- 200 a year, for the forearm joint of an indoor robot arm.
- A toothed belt turns the forearm's hollow shaft through this piece, which also closes the joint's upper thrust bearing.
- Datum: the top of that bearing's washer, ø39.7. It needs backing over its whole face.
- Shaft: ø21.96, with two dimples 90° apart, 12.9 mm above the datum, for the points of M4 set screws.
- Belt: XL, pitch 5.08 mm, 9.5 mm wide, its middle 5.4 mm up. It needs 28 teeth here, and must slip on from the side, since the other pulley has flanges.
- The forearm's housing starts 16.4 mm up.
- Torque: 2 N m rated, 3.3 N m at peak.

Twenty-eight XL teeth give a ø44.8 rim. I turn the blank from 6061-T6 and hob the grooves with a stock module 1.5 hob, the one nearest to the belt's pitch. One pass leaves them only about 1.0 mm wide at the floor, and the belt's teeth are 1.4 mm wide at their tips. So a second pass follows at the same depth, with the hob shifted 0.36 mm along its axis, which widens each groove by as much.

The toothed part is 10.4 mm wide with no flanges, so the belt slides on. The grooves' floor lies at about ø42, outside the ø39.7 washer, so the lower face backs all of it.

Above the teeth stands a collar, 6 mm high, for the set screws. At ø40 it stays inside the grooves' floor, so the hob runs out over it. The wall between collar and bore is 9 mm, and a 10 mm screw seated in its dimple ends just under the surface.

At peak the dimples carry about 3.3 / 0.011 = 300 N between them, and they also fix the hub's height, which keeps the thrust bearing closed.

The part in build123d (millimetres):

```python
"""J4 hub. z points up from the elbow's axis; the brief's datum, the top of the washer, lies at z = 36.6."""

import math
from typing import NamedTuple
from build123d import *

BELOW = (Align.CENTER, Align.CENTER, Align.MAX)
SHOULDER_OFFSET, SHOULDER_HEIGHT = 64.2, 169.8
UPPER_ARM = 305
POSE = {"J1": 0, "J2": -6, "J3": -82, "J4": -15, "J5": 119, "J6": 68, "grip": 42}
J3_SQUARE = 90  # J3 counts from a right-angled elbow
BASE = Location()
TURRET = Rot(0, 0, POSE["J1"])
SHOULDER = TURRET * Pos(0, SHOULDER_OFFSET, SHOULDER_HEIGHT)
ARM = SHOULDER * Rot(-POSE["J2"], 0, 0)
ARM_END = ARM * Pos(0, 0, UPPER_ARM)
ELBOW = ARM_END * Rot(-POSE["J3"] - J3_SQUARE, 0, 0)
FOREARM = ELBOW * Rot(0, 0, POSE["J4"])
FIT = 0.04
LEAD_IN = 0.5
SUNK_BELOW = 0.2
SUNK = "ISO10642"
POINTED = "ISO4027"
POINT_TIP = 0.4


def polar(radius, angle):
    return radius * math.cos(math.radians(angle)), radius * math.sin(math.radians(angle))


def radial(radius, z, angles):
    """Planes that face away from the z axis."""
    return [Plane((*polar(radius, angle), z), z_dir=(*polar(1, angle), 0)) for angle in angles]


class Screws(NamedTuple):
    """A set of like screws. Each seat lies on the outer face of what they hold, grip away from the tapped piece; sink lowers the head.

    All that go into tapped metal are set with medium thread locker.
    """

    name: str
    standard: str
    m: float
    length: float
    body: str
    frame: Location
    seats: list
    grip: float = 0
    sink: float = 0

    @property
    def drop(self):
        return self.sink + SUNK_BELOW * (self.standard == SUNK)

    def places(self, depth=0, frame=BASE):
        return [frame.inverse() * self.frame * Location(seat.offset(-depth)) for seat in self.seats]


class Needle(NamedTuple):
    code: str
    bore: float
    outside: float
    width: float
    needles: int
    grams: int
    washer: float = 0


J4_THRUST = J5_THRUST = Needle("NTA1625", 25.4, 39.7, 3.6, 20, 16, 0.8)


class Belt(NamedTuple):
    """A toothed belt on two pulleys: the first at the origin, the second along x."""

    form: str
    pitch: float
    teeth: int
    first: int
    second: int
    width: float
    land: float  # under the pitch line
    back: float  # over the pitch line
    tooth: tuple  # half a tooth: along the belt, under the land

    def radius(self, teeth):
        return teeth * self.pitch / (2 * math.pi)

    def outside(self, teeth):
        return round(2 * (self.radius(teeth) - self.land), 2)

    @property
    def centres(self):
        r1, r2, centres = self.radius(self.first), self.radius(self.second), self.pitch * self.teeth
        for _ in range(30):
            lean = math.asin((r1 - r2) / centres)
            centres = (self.pitch * self.teeth - r1 * (math.pi + 2 * lean) - r2 * (math.pi - 2 * lean)) / (2 * math.cos(lean))
        return centres

    @property
    def lean(self):
        return math.asin((self.radius(self.first) - self.radius(self.second)) / self.centres)

    def shift(self, groove):
        """How far along the upper run a tooth lies, if the second pulley has a groove at that angle."""
        return (self.centres * math.cos(self.lean) + self.radius(self.second) * (math.pi / 2 - self.lean - math.radians(groove))) % self.pitch

    def first_groove(self, groove):
        """The angle of a groove of the first pulley, if the second has one at that angle."""
        return math.degrees(math.pi / 2 - self.lean - self.shift(groove) / self.radius(self.first))


XL = dict(form="XL", pitch=5.08, land=0.254, back=0.776, tooth=((0.693, 1.27), (1.285, 0)))  # polyurethane with steel cords, for about 27 N a mm of width
J1_BELT = Belt(teeth=90, first=15, second=60, width=12.7, **XL)
J4_BELT = Belt(teeth=42, first=10, second=28, width=9.5, **XL)
XL_MODULE, XL_ANGLE, XL_GROOVE = 1.5, 20, 1.65  # the grooves of the made pulleys come from the stock hob nearest to the belt's pitch
XL_PLAY = {60: 0.09, 28: 0.36, 15: 0.5}  # by the number of teeth: each groove is 0.06 wider than the belt's tooth where they bear, and 0.25 at most at the rim


def groove_shift(teeth):
    """The hob's shift that puts the grooves' floor XL_GROOVE under the belt's pitch line."""
    return round((J1_BELT.radius(teeth) - XL_GROOVE) / XL_MODULE - teeth / 2 + 1.25, 2)


J4_HOUSING_Z = (-28, 33)
J4_NECK = 22
J4_HUB_Z, J4_COLLAR_D = (J4_HOUSING_Z[1] + J4_THRUST.width, 47, 53), 40
J4_HUB = [(J4_HUB_Z[0], J4_NECK, LEAD_IN), (J4_HUB_Z[0], J4_BELT.outside(J4_BELT.second)), (J4_HUB_Z[1], J4_BELT.outside(J4_BELT.second)), (J4_HUB_Z[1], J4_COLLAR_D),
          (J4_HUB_Z[2], J4_COLLAR_D, LEAD_IN), (J4_HUB_Z[2], J4_NECK, LEAD_IN)]
J4_NECK_R = (J4_NECK - FIT) / 2


def dimple(m):
    """The diameter of a dimple's mouth."""
    return m - 1


def shaft_screws(name, m, length, z, radius, second):
    """Two pointed set screws in dimples of the J4 shaft: one at -x, and one at the second angle."""
    return Screws(name, POINTED, m, length, "forearm", FOREARM, radial(radius - (dimple(m) - POINT_TIP) / 2 + length, z, [180, second]))


J4_HUB_SCREWS = shaft_screws("J4 hub screw", 4, 10, 49.5, J4_NECK_R, 270)


def holes(places, diameter, depth, lead_in=0):
    """Flat-bottomed holes, down from each place."""
    with Locations(*places):
        Cylinder(diameter / 2, depth, align=BELOW, mode=Mode.SUBTRACT)
        if lead_in:
            Cone(diameter / 2, diameter / 2 + lead_in, lead_in, align=BELOW, mode=Mode.SUBTRACT)


def set_screw_holes(screws, frame, outward, inward=1.5):
    """Radial threads, from outside the piece to past the screws' tips."""
    holes(screws.places(-outward, frame), screws.m, outward + screws.length + inward)


def corners(profile):
    """A turned profile of (position, diameter, chamfer) as points (position, radius)."""
    points = [Vector(step[0], step[1] / 2) for step in profile]
    result = []
    for k, (step, point) in enumerate(zip(profile, points)):
        neighbours = (points[k - 1], points[(k + 1) % len(points)])
        result += [point + (other - point).normalized() * step[2] for other in neighbours] if len(step) > 2 else [point]
    return [(round(point.X, 4), round(point.Y, 4)) for point in result]


def turned(profile, axis=Axis.Z, mode=Mode.ADD):
    with BuildSketch(Plane.XY if axis == Axis.X else Plane.ZX) as section:
        with BuildLine():
            Polyline(*corners(profile), close=True)
        make_face()
    revolve(section.sketch, axis=axis, mode=mode)


def outline(points, mode=Mode.ADD):
    """A polygon of the sketch, whichever way round its points are listed."""
    area = sum(a[0] * b[1] - b[0] * a[1] for a, b in zip(points, points[1:] + points[:1]))
    Polygon(*(points if area > 0 else points[::-1]), align=None, mode=mode)


def tooth_gap(module, teeth, angle, play, shift=0):
    """The outline of one gap between involute teeth, about the x axis."""
    pitch = module * teeth / 2
    base, root, tip = pitch * math.cos(math.radians(angle)), pitch + (shift - 1.25) * module, pitch + (shift + 1.1) * module
    involute = lambda r: math.tan(math.acos(min(base / r, 1))) - math.acos(min(base / r, 1))
    half = lambda r: math.degrees((math.pi * module / 2 + play - 2 * shift * module * math.tan(math.radians(angle))) / (2 * pitch) + involute(r) - involute(pitch))
    start = max(base, root)
    radii = [root] * (base > root) + [start + (tip - start) * k / 5 for k in range(6)]
    return [polar(r, -half(r)) for r in radii] + [polar(r, half(r)) for r in reversed(radii)]


def belt_grooves(plane, teeth, width):
    with BuildSketch(plane) as grooves:
        with PolarLocations(0, teeth):
            outline(tooth_gap(XL_MODULE, teeth, XL_ANGLE, XL_PLAY[teeth], groove_shift(teeth)))
    extrude(grooves.sketch, amount=width, mode=Mode.SUBTRACT)


with BuildPart() as hub:
    turned(J4_HUB)
    belt_grooves(Plane.XY.offset(J4_HUB_Z[0]), J4_BELT.second, J4_HUB_Z[1] - J4_HUB_Z[0])
    set_screw_holes(J4_HUB_SCREWS, FOREARM, 1, 0)

result = hub.part
```
